This piece lets a show figure's neck turn. It turns with an upright 30 mm steel shaft, carries the bearings of the nodding neck, and is pushed by a rod. Positions are from the shaft's axis, x forward, y left, in mm.

- On top: two bearing blocks, each 140 x 38, lengthwise along x, with M10 bolts at (47.5, ±62) and (152.5, ±62). Together they press down with 240 N and, 36.5 above their feet, push back with up to 1.5 kN when the nod's drive stalls at mid-swing.
- Two upright steel masts, 6 thick, stand on it from x = 24 to 80, inner faces at y = ±33. A tie higher up takes their tilting load.
- The rod's M10 screw enters from above at (-133.5, 68.4). A drive stalled at mid-swing pushes there with 890 N, 12 above the top face and square to the line to the shaft. Both drives have cranks, which push harder toward the ends of a swing.
- Fixed framing lies 19 below the top face.
- 30 a year.

One plate can be both platform and lever, which saves a separate arm and its joint to the shaft. In front it is 166 mm wide, 2 mm more than the blocks need on each side. Behind the shaft it narrows to an arm that ends round the rod's screw, 150 mm from the axis.

A stalled drive bends that arm in its own plane. Close to the shaft the arm is 65 mm wide, and 890 N x 120 mm on 6 x 65² / 6 mm³ gives 25 MPa. The blocks' backward push bends the front part with 1,500 N x 36.5 mm = 55 N m, or 63 MPa over the 144 mm of width that two bolt holes leave. The rod's push, 15 mm above the middle of the plate's thickness, also twists the arm: 20 mm from the screw, where it is 40 mm wide, 3 x 890 N x 15 mm / (40 x 6²) mm³ gives 28 MPa of shear. All three are mid-swing values. S235 yields at 235 MPa, or 136 MPa in shear, so the arm stands 4.3 kN at most and the front part 5.6 kN, which the cranks reach only in the last 3 mm of a stroke. A neck jammed hard just there can still bend the plate. No thickness rules that out, as a crank's push grows without limit toward the very end, so after such a jam the plate must be checked for a bend. The higher tie takes the masts' tilt, so 6 mm of S235 is enough for a stall anywhere else, and it leaves 13 mm above the framing for nuts.

Laser cutting places the 30.2 mm shaft hole, the four 11 mm bolt holes and the screw hole in one setting. Only the M10 thread is tapped afterwards. There is also a 56 mm opening between the blocks. Shaft and masts are welded on.

The model, in build123d:

```python
"""Yoke plate. Carries the pillow blocks, and is the lever of the turn drive."""

import math
from collections import namedtuple
from build123d import *

TURN_X, NECK_YAW = 900, -28  # neck turn; at mid-swing the neck points to the right
NOD = (100, 1035.5)
JAW = (700, 1090)
EYE_Y = 102
SHOULDER = (750, 905)
TAIL_X = -300
THICK = 6
CLEAR = {3: 3.4, 5: 5.5, 6: 6.6, 8: 9, 10: 11, 14: 15.5}  # clearance holes
PILLOW_Y = 62
PADDLE_HINGE = (222, 1335)
PADDLE_LEVER = 192
Unit = namedtuple("Unit", "length width bolts hole flange hub middle seat ring short outer rim bolt")
UCP = Unit(140, 38, 105, 13, 15, 24, 36.5, 52, 34.1, 14.3, 17, 33.7, 10)  # UCP205
RodEnd = namedtuple("RodEnd", "width eye head ball reach tapped neck flats collar spacer spacer_d")
ROD_ENDS = {3: RodEnd(6, 4.5, 12, 7.94, 21, 10, 6.5, 7, 3, 4, 6), 8: RodEnd(12, 9, 22, 15.88, 36, 16, 12.5, 14, 5, 3, 12), 10: RodEnd(14, 10.5, 26, 19.05, 43, 20, 15, 17, 6.5, 5, 14)}
Gearmotor = namedtuple("Gearmotor", "length width height end can can_length offset shaft out key holes screw deep crank_t hub_r boss")
LARGE = Gearmotor(100, 84, 60, 42, 63, 115, 22, 14, 19, 5, (64, 64), 6, 12, 10, 19, 8)
SMALL = Gearmotor(80, 70, 50, 35, 56, 90, 18, 12, 19, 4, (52, 52), 6, 12, 10, 17, 0)
MICRO = Gearmotor(46, 32, 25, 14.5, 24.4, 31, 0, 6, 18.5, 0, (18, 22), 3, 5, 6, 8, 0)
SWITCH_HOLES = [(-11.1, 5.15), (11.1, -5.15)]
LEAF_ROOT, LEAF_CLICK, OVERTRAVEL = (-13, 8.9), (12, 10.4), 0.8  # the crank comes from the lever's root and presses it on past its click, to 0.5 short of its stop
PACKER_SCREWS = [(-2, -16), (10, -16)]


def polar(radius, angle, about=(0, 0)):
    return (about[0] + radius * math.cos(math.radians(angle)), about[1] + radius * math.sin(math.radians(angle)))


def heading(a, b):
    return math.degrees(math.atan2(b[1] - a[1], b[0] - a[0]))


def meet(a, radius_a, b, radius_b, side=1):
    """Where two circles cross, to the left of the line from a to b, or with side -1 to its right."""
    d = math.dist(a, b)
    return polar(radius_a, heading(a, b) + side * math.degrees(math.acos((d * d + radius_a ** 2 - radius_b ** 2) / (2 * d * radius_a))), a)


def less(point, origin):
    return (point[0] - origin[0], point[1] - origin[1])


def spot(place, point):
    return tuple((place * Pos(*point)).position)[:2]


class Drive:
    """A crank and rocker, laid out on the motor's mounting face. Unless its centre is given, the crank stands in line with the two ends of the lever's swing, so both strokes take the same time.

    The crank turns the way of sense. At the angle rest it clicks its switch, so the figure parks as it stands here, with its skin unstrained."""

    def __init__(self, motor, bolt, pivot, lever, angle, throw, rod, side, motor_turn, rest, sense=1, centre=None):
        self.motor, self.bolt, self.pivot, self.lever, self.throw, self.rod = motor, bolt, pivot, lever, throw, rod
        self.centre = centre or polar(rod, angle + 90 * side, polar(math.sqrt(lever ** 2 - throw ** 2), angle, pivot))
        self.crank_pin = polar(throw, rest, self.centre)
        self.pin = meet(pivot, lever, self.crank_pin, rod, -side)
        self.angle = heading(pivot, self.pin)
        self.motor_at = Pos(*self.centre) * Rot(0, 0, motor_turn + 180)
        slope = math.radians(heading(LEAF_ROOT, LEAF_CLICK))
        turn = rest + sense * math.degrees(math.acos(math.cos(slope) * (1 - OVERTRAVEL / throw)) - slope)
        reach = throw + ROD_ENDS[bolt].head / 2 + LEAF_CLICK[1] - OVERTRAVEL
        self.switch_at = Pos(*polar(reach, turn, self.centre)) * Rot(0, 0, turn + 90) * Rot(0, 90 - 90 * sense, 0) * Pos(-LEAF_CLICK[0], 0)
        self.motor_screws = [spot(self.motor_at, p) for p in corners(*motor.holes)]
        self.switch_screws, self.packer_screws = ([spot(self.switch_at, p) for p in holes] for holes in (SWITCH_HOLES, PACKER_SCREWS))

    def stacked(self, z, thickness):
        """The place of packer or switch, which are turned over for a crank that runs clockwise."""
        return Pos(0, 0, z + thickness / 2) * self.switch_at * Pos(0, 0, -thickness / 2)

    def holes(self, origin):
        """What the motor and its rest switch need in their plate."""
        spots = [(self.centre, 2 * self.motor.shaft + self.motor.boss / 2), *[(p, CLEAR[self.motor.screw]) for p in self.motor_screws], *[(p, 5) for p in self.packer_screws]]
        return [(less(p, origin), d) for p, d in spots]


def corners(length, width):
    return [(x * length / 2, y * width / 2) for x, y in ((-1, -1), (1, -1), (1, 1), (-1, 1))]


BREATH = {side: Drive(SMALL, 8, (side * PADDLE_HINGE[0], PADDLE_HINGE[1]), lever=PADDLE_LEVER, angle=90 + 90 * side, throw=14, rod=115, side=-side,
                      motor_turn=-90, rest=90, centre=(0, 1445)) for side in (1, -1)}
LIDS = {side: Drive(MICRO, 3, (-side * EYE_Y, 0), lever=19.5, angle=-90 * side, throw=10, rod=100, side=1, motor_turn=-90, rest=236, centre=(0, 0)) for side in (-1, 1)}
DRIVES = {"Turn": Drive(LARGE, 10, (TURN_X, 0), lever=150, angle=125, throw=64, rod=195, side=1, motor_turn=180, rest=119),
          "Nod": Drive(LARGE, 10, NOD, lever=200, angle=80, throw=43, rod=195, side=-1, motor_turn=13, rest=252.5),
          "Jaw": Drive(SMALL, 8, JAW, lever=100, angle=121, throw=26, rod=150, side=-1, motor_turn=-40, rest=132.5),
          "Lid": LIDS[-1],
          "Arm": Drive(SMALL, 8, SHOULDER, lever=79, angle=70, throw=14, rod=290, side=1, motor_turn=158, rest=69),
          "Breath": BREATH[1],
          "Tail": Drive(LARGE, 10, (TAIL_X, 0), lever=150, angle=-48, throw=52, rod=160, side=1, motor_turn=0, rest=-54, sense=-1)}


def plate(outline, thickness, holes=(), windows=(), radius=5):
    """Plate from z = 0 up, with rounded corners; holes: centre and diameter; windows: outline and corner radius."""
    with BuildPart() as part:
        with BuildSketch():
            for points, r, mode in [(outline, radius, Mode.ADD), *[(*window, Mode.SUBTRACT) for window in windows]]:
                with BuildLine():
                    FilletPolyline(points, radius=r, close=True)
                make_face(mode=mode)
            for centre, d in holes:
                with Locations(centre):
                    Circle(d / 2, mode=Mode.SUBTRACT)
        extrude(amount=thickness, dir=(0, 0, 1))
    return part.part


def both_sides(half):
    """An outline that is symmetric about x, from its half at +y."""
    return [*half, *[(x, -y) for x, y in reversed(half)]]


def lever(length, bore, bolt):
    root, tip = bore / 2 + 11, 1.5 * bolt
    return plate(both_sides([(length + tip, tip), (0, root + 2), (-root, root)]), THICK, [((0, 0), bore + 0.2), ((length, 0), bolt)], radius=10)


drive = DRIVES["Turn"]
way = drive.angle - NECK_YAW
pin, wide = polar(drive.lever, way), PILLOW_Y + 21
outline = [(NOD[0] + 72, wide), (22, wide), (-10, 42), polar(22, way - 45, pin), polar(22, way + 45, pin), (-26, -26), (22, -wide), (NOD[0] + 72, -wide)]
bolts = [((NOD[0] + x, y), CLEAR[10]) for x, y in corners(UCP.bolts, 2 * PILLOW_Y)]

result = plate(outline, THICK, [((0, 0), 30.2), (pin, 10), ((NOD[0] + 22, 0), 56), *bolts], radius=12)
```
